This rod pulls on a robot's arm to carry part of its weight; it is never pushed. It joins a 40 mm long piston, threaded M30 x 2 right through, to an eye with the same thread, 38 mm long and open to the seat of the eye's bearing, and slides through a bronze gland, a polyurethane seal and a wiper, all of 40 mm bore. Thread locker holds both threads and seals the piston's. Measured from the closed end of the cylinder, the head's inner face is at 437 mm. The eye's end face travels from 494 mm out to 883 mm, the latter only after a crash, and the piston may touch neither end of the cylinder. The pull reaches 113 kN when a bursting disc opens at 300 bar, and it varies with every stroke. The outer part runs in paper dust, three shifts a day. 200 a year.

The travel fixes the length between shoulders. It must be under 494 - 40 = 454 mm, or the piston hits the closed end, and over 883 - 437 = 446 mm, or it hits the head. I take 449 mm, which leaves about 5 and 3 mm.

The weakest place is the 27 mm relief beside each thread: 113 kN on 573 mm² is 197 MPa. Tempered 42CrMo4 yields at about 750 MPa in this size, and the margin is there for fatigue, since the threads feel every stroke.

The body is 39.96 mm, to slide in the 40 mm gland, ground and hard chromed so that dust under the wiper does not score it. It keeps one diameter between the shoulders, so only the ends are turned and threaded. Each shoulder seats squarely on piston or eye, and the reliefs let the threads run fully home. The eye's end is 36 mm long and so stops 2 mm short of the bearing.

The model, in CadQuery:

```python
"""Piston rod. z = 0 is its shoulder on the piston, not the cylinder's closed end; z runs toward the eye."""

import cadquery as cq

SLIP = 0.04
LEAD = 1.5  # lead-in chamfers
ROD_D = 40
ROD_THREAD = 30
ROD_L = 449
GROOVE_D = 27
GROOVE_W = 4

r = (ROD_D - SLIP) / 2
thread_r = ROD_THREAD / 2
groove_r = GROOVE_D / 2

result = (
    cq.Workplane("XZ")
    .polyline([
        (0, -38),
        (thread_r - LEAD, -38),
        (thread_r, -38 + LEAD),
        (thread_r, -GROOVE_W),
        (groove_r, -GROOVE_W),
        (groove_r, 0),
        (r - LEAD, 0),
        (r, LEAD),
        (r, ROD_L - LEAD),
        (r - LEAD, ROD_L),
        (groove_r, ROD_L),
        (groove_r, ROD_L + GROOVE_W),
        (thread_r, ROD_L + GROOVE_W),
        (thread_r, ROD_L + 36 - LEAD),
        (thread_r - LEAD, ROD_L + 36),
        (0, ROD_L + 36),
    ])
    .close()
    .revolve(360, (0, 0, 0), (0, 1, 0))
)
```
